This part closes the rear of a servomotor's housing, holds the rear bearing and carries the encoder. Datum: its seat on the housing, and the shaft axis; distances run rearwards.
- Housing: 60 mm square with relieved corners, bore 56 H7, 4 mm deep. Potted winding stands out to 3.5 mm, between 32.4 and 52.5 mm in diameter, and to 1.5 mm inside that, down to 31.1 mm.
- Bearing: 26 x 8 mm, from 2.7 mm. It must slide, against a wave washer 0.7 mm high pushing with 40 N. It carries 77 N across.
- Shaft behind the bearing: 9.5 mm.
- Encoder cover: seat at 4.5 mm, bore 54 H8, M3 screws at (±26.4, ±16.4).
- M3 tie screws at (±16.4, ±26.4), heads 5.7 x 1.65 mm, bearing at 2.3 mm, under the cover.
- Encoder frame: seat at 11.4 mm, bore 32.15 mm, three M2.5 screws at radius 19.7 mm, at 25, 155 and 270°.
- 2 mm dowel at (27.7, 12). Both joints sealed with 1 mm cord.
- Up to 90 °C; 20,000 a year.

Seats at several heights, ribs and a hollow front make this a die-casting in A380. The housing spigot, its seat and the bearing bore are turned in one chucking, since they decide how evenly the rotor sits in its air gap.

The bearing's hub reaches forwards into the ring of potted winding, which saves length. A dish round it, 52.9 mm wide at the mouth, clears the resin by 0.2 mm and leaves a web of 2.2 mm. The price is a wall of only 0.8 mm under the front O-ring groove.

The bore runs on to 11.4 mm: 8 mm of bearing and 0.7 mm of washer from 2.7 mm. A lip with a 10.5 mm hole backs the washer and clears the shaft's 9.5 mm neck by 0.5 mm.

The hub's end, turned to 31.97 mm, centres the encoder frame. Three ribbed bosses take its screws. Recesses sink the tie screws' heads 0.55 mm below the cover's seat.

The model, in CadQuery:

```python
"""Rear shield. Its seat on the housing lies at z = 0; z points to the rear, y up.

Sizes that end in _AT count from the motor's mounting face, 66 mm in front of that seat.
"""

import math
import cadquery as cq

FRAME = 60
RELIEF, RELIEF_R, EDGE_R = 10, 4.75, 3  # corner reliefs, concentric with the mounting holes in the motor's front flange, for an M5 head with a washer of 9
SCREW_NEAR, SCREW_FAR = 16.4, 26.4  # tie screws and cover screws, from the two middle planes
SCREW_RECESS_R = 3.6
M3_CLEAR = 3.4
M3 = 3
M2_5 = 2.5
LEAD_IN = 0.4
SPIGOT_PLAY = 0.03  # off the spigot's diameter
SPIGOT_LENGTH = 3.7
GROOVE_DEPTH = 0.75
GROOVE_WIDTH = 1.4
GROOVE_FROM = 0.8
DOWEL_D = 2
DOWEL_PLACE = (27.7, 12)
REAR_OD = 26
REAR_W = 8
REAR_BEARING_AT = 68.7
WAVE_HIGH = 0.7
SHIELD_AT = 66
COVER_AT = 70.5
REAR_SPIGOT_D = 56
SHIELD_T, SHIELD_DRAFT, TIE_SEAT = COVER_AT - SHIELD_AT, 2.2, 2.3
SHIELD_SPIGOT_L, SHIELD_MOUTH_D, SHIELD_MOUTH_DEPTH, SHIELD_DISH_D, SHIELD_WEB = 3.4, 52.9, 2.8, 47.4, 6
SHIELD_BACK = SHIELD_T + SPIGOT_LENGTH
SHIELD_HUB_D, SHIELD_HUB_ROOT, SHIELD_HUB_FROM, SHIELD_LIP_T, SHIELD_LIP_BORE = 32, 0.55, 2, 2, 10.5
SHIELD_SEAT = REAR_BEARING_AT + REAR_W + WAVE_HIGH - SHIELD_AT  # floor of the bearing's bore, and top of the ears
EAR_W, EAR_DRAFT, EAR_RADIUS, ENCODER_SCREW_ANGLES = 6.6, 3, 19.7, (25, 155, 270)
COVER_SPIGOT_D = 54
CORNERS = [(1, 1), (-1, 1), (-1, -1), (1, -1)]
TIE_PLACES = [(a * SCREW_NEAR, b * SCREW_FAR) for a, b in CORNERS]
COVER_SCREW_PLACES = [(a * SCREW_FAR, b * SCREW_NEAR) for a, b in CORNERS]


def polar(radius, angle):
    """The point at a radius and an angle."""
    return radius * math.cos(math.radians(angle)), radius * math.sin(math.radians(angle))


def lean(height, draft):
    return height * math.tan(math.radians(draft))


def half_section(*points):
    """A section of (radius, z) points, to be revolved about z."""
    return cq.Workplane("XZ").polyline(points).close()


def spigot_points(d, root, way, length=SPIGOT_LENGTH):
    """A spigot's outside from its root to its tip, with the O-ring's groove and a lead-in."""
    r, floor = (d - SPIGOT_PLAY) / 2, d / 2 - GROOVE_DEPTH
    steps = [(r, 0), (r, GROOVE_FROM), (floor, GROOVE_FROM), (floor, GROOVE_FROM + GROOVE_WIDTH), (r, GROOVE_FROM + GROOVE_WIDTH), (r, length - LEAD_IN), (r - LEAD_IN, length)]
    return [(radius, root + way * along) for radius, along in steps]


def body_outline(inset=0):
    """The body's section: a square with a relief at each corner."""
    return (
        cq.Sketch()
        .rect(FRAME - 2 * inset, FRAME - 2 * inset)
        .rarray(FRAME, FRAME, 2, 2)
        .rect(2 * (RELIEF + inset), 2 * (RELIEF + inset), mode="s")
        .reset()
        .vertices("not (>X or <X or >Y or <Y)")
        .fillet(RELIEF_R + inset)
        .reset()
        .vertices(">X or <X or >Y or <Y")
        .fillet(EDGE_R - inset)
        .reset()
    )


def screw_recesses(z, places):
    """A recess round each screw head, open to the two nearest sides."""
    shift = RELIEF - SCREW_RECESS_R
    return (
        cq.Workplane("XY", origin=(0, 0, z))
        .pushPoints([(x + math.copysign(shift, x), y + math.copysign(shift, y)) for x, y in places])
        .rect(2 * RELIEF, 2 * RELIEF)
        .extrude(SHIELD_T)
        .edges("|Z")
        .fillet(SCREW_RECESS_R)
    )


def shield_blank():
    """The shield's rim, with a recess for each tie screw's head."""
    back = body_outline(lean(SHIELD_T, SHIELD_DRAFT)).moved(cq.Location((0, 0, SHIELD_T)))
    rim = cq.Workplane("XY").placeSketch(body_outline(), back).loft(ruled=True)
    return rim.cut(screw_recesses(TIE_SEAT, TIE_PLACES))


def shield_dish():
    """The ring-shaped room round the bearing's hub, for the potted end of the winding."""
    mouth, dish, hub, front = SHIELD_MOUTH_D / 2, SHIELD_DISH_D / 2, SHIELD_HUB_D / 2, -SHIELD_SPIGOT_L - 1
    return (
        half_section((0, front), (mouth, front), (mouth, SHIELD_MOUTH_DEPTH), (dish, SHIELD_WEB), (hub, SHIELD_WEB),
                     (hub - lean(SHIELD_WEB - SHIELD_HUB_FROM, 4), SHIELD_HUB_FROM), (0, SHIELD_HUB_FROM))
        .revolve()
        .edges(">Z")
        .fillet(0.8)
    )


def shield_ears():
    """Ribs with bosses behind the web, for the encoder's screws."""
    ears = cq.Workplane("XY", origin=(0, 0, SHIELD_BACK))
    for angle in ENCODER_SCREW_ANGLES:
        ears = ears.pushPoints([polar(EAR_RADIUS - 1.5, angle)]).slot2D(3 + EAR_W, EAR_W, angle)
    return ears.extrude(SHIELD_SEAT - SHIELD_BACK, taper=EAR_DRAFT)


hub, bore, lip, end = (SHIELD_HUB_D - SPIGOT_PLAY) / 2, REAR_OD / 2, SHIELD_LIP_BORE / 2, SHIELD_SEAT + SHIELD_LIP_T

front_spigot = half_section((0, 0), *spigot_points(REAR_SPIGOT_D, 0, -1, SHIELD_SPIGOT_L), (0, -SHIELD_SPIGOT_L)).revolve()
rear_spigot = half_section(
    (0, SHIELD_T), *spigot_points(COVER_SPIGOT_D, SHIELD_T, 1), (hub + SHIELD_HUB_ROOT, SHIELD_BACK),
    (hub + SHIELD_HUB_ROOT - lean(SHIELD_SEAT - SHIELD_BACK, EAR_DRAFT), SHIELD_SEAT), (hub, SHIELD_SEAT), (hub, end - LEAD_IN), (hub - LEAD_IN, end), (0, end),
).revolve()  # the hub's end centres the encoder frame
lead_in = cq.Solid.makeCone(
    SHIELD_MOUTH_D / 2 + LEAD_IN, SHIELD_MOUTH_D / 2 - LEAD_IN, 2 * LEAD_IN, pnt=cq.Vector(0, 0, -SHIELD_SPIGOT_L)
)  # lead-in over the resin
bearing_bore = half_section(
    (0, SHIELD_HUB_FROM), (bore + LEAD_IN, SHIELD_HUB_FROM), (bore, SHIELD_HUB_FROM + LEAD_IN), (bore, SHIELD_SEAT), (lip, SHIELD_SEAT), (lip, end), (0, end),
).revolve()

shield = (
    shield_blank()
    .union(front_spigot)
    .union(rear_spigot)
    .union(shield_ears())
    .cut(shield_dish())
    .cut(cq.Workplane(obj=lead_in))
    .cut(bearing_bore)
)

result = (
    shield.copyWorkplane(cq.Workplane("XY", origin=(0, 0, end)))
    .pushPoints(TIE_PLACES)
    .hole(M3_CLEAR)
    .pushPoints(COVER_SCREW_PLACES)
    .hole(M3)
    .pushPoints([DOWEL_PLACE])
    .hole(DOWEL_D)
    .pushPoints([polar(EAR_RADIUS, angle) for angle in ENCODER_SCREW_ANGLES])
    .hole(M2_5)
)
```
